A three-phase generator needs the iron core that carries its winding, around a twelve-pole magnet rotor 80.4 mm across and 20 mm long that sends 0.26 mWb a pole at 75 Hz. The winding uses one slot per pole and phase, with 16 turns of two 1.0 mm wires in each slot, inside 0.25 mm liners and behind wedges 2.8 mm wide and 1 mm thick. An aluminium housing is shrunk on to the core over lands bored to 125.9 mm; the fit eases when hot, yet the core must not turn under 9.5 N m, and two of the lands, centred 16 degrees apart and up to 4.4 mm wide, may be used to stop it.

Alternating flux at 75 Hz calls for thin sheet, so the core is stamped from 0.5 mm M400-50A and interlocked into a 20 mm stack. One outline serves every sheet. The 82 mm bore leaves 0.8 mm to the rotor, and the 126 mm rim gives 0.1 mm of shrink.

Twelve poles and three phases make 36 slots. The teeth are parallel and 4 mm wide, so three of them carry a pole's flux at an average of 1.1 T. Behind the slots, 6.3 mm of yoke carries half of it at 1.0 T. Each slot has a round bottom and holds 25 mm² of copper in about 53 mm² inside the liner and behind the wedge. Its mouth is 2 mm wide, enough to pass the wire, and the tooth tips overhang to hold liner and wedge.

A key 3 mm high on the rim fills the space between the two lands, less 0.3 mm on each side where they are widest. If the fit lets go, it takes about 150 N.

The model, in CadQuery:

```python
"""Stator core."""

import math
import cadquery as cq

CORE_DRAFT = 2
STOCK = 0.5
LAND_ANGLES = (21, 37, 53, 69)
LAND_W = 3.5
STATOR_D, BORE_D, STACK, SEAT_DEPTH = 126, 82, 20, 12
KEY_H, KEY_PLAY = 3, 0.3  # a key stamped on its rim stands between two lands, and takes the torque when heat eases the fit
SLOTS, TOOTH_W, MOUTH_W, TIP_H, SLOT_R = 36, 4, 2, 1, 54  # SLOT_R: centre of the round slot bottom
WEDGE_R = BORE_D / 2 + TIP_H
HALF_SLOT = math.radians(180 / SLOTS)
SLOT_ROUND = SLOT_R * math.sin(HALF_SLOT) - TOOTH_W / 2


def tan(degrees):
    return math.tan(math.radians(degrees))


def around(r, degrees, across=0):
    a = math.radians(degrees)
    return (r * math.cos(a) - across * math.sin(a), r * math.sin(a) + across * math.cos(a))


def slot(start):
    """A slot between parallel-sided teeth, along +x from start."""
    x = SLOT_R - SLOT_ROUND * math.sin(HALF_SLOT)
    y = SLOT_ROUND * math.cos(HALF_SLOT)
    half = y - (x - start) * math.tan(HALF_SLOT)
    return (
        cq.Workplane("XY")
        .moveTo(x, -y)
        .lineTo(start, -half)
        .lineTo(start, half)
        .lineTo(x, y)
        .threePointArc((SLOT_R + SLOT_ROUND, 0), (x, -y))
        .close()
        .extrude(STACK)
    )


flank = LAND_W / 2 + (SEAT_DEPTH + STOCK) * tan(CORE_DRAFT) + KEY_PLAY
key = (
    cq.Workplane("XY")
    .polyline(
        [around(STATOR_D / 2 + way * KEY_H, LAND_ANGLES[1], across=flank) for way in (-1, 1)]
        + [around(STATOR_D / 2 + way * KEY_H, LAND_ANGLES[2], across=-flank) for way in (1, -1)]
    )
    .close()
    .extrude(STACK)
)

slot_solid = slot(WEDGE_R).val()
slots = (
    cq.Workplane("XY")
    .polarArray(0, 0, 360, SLOTS)
    .eachpoint(lambda loc: slot_solid.moved(loc))
)
mouths = (
    cq.Workplane("XY")
    .polarArray(BORE_D / 2, 0, 360, SLOTS)
    .rect(3 * TIP_H, MOUTH_W)
    .extrude(STACK)
)

core = (
    cq.Workplane("XY")
    .circle(STATOR_D / 2)
    .circle(BORE_D / 2)
    .extrude(STACK)
    .union(key)
    .cut(slots)
    .cut(mouths)
)

result = core
```
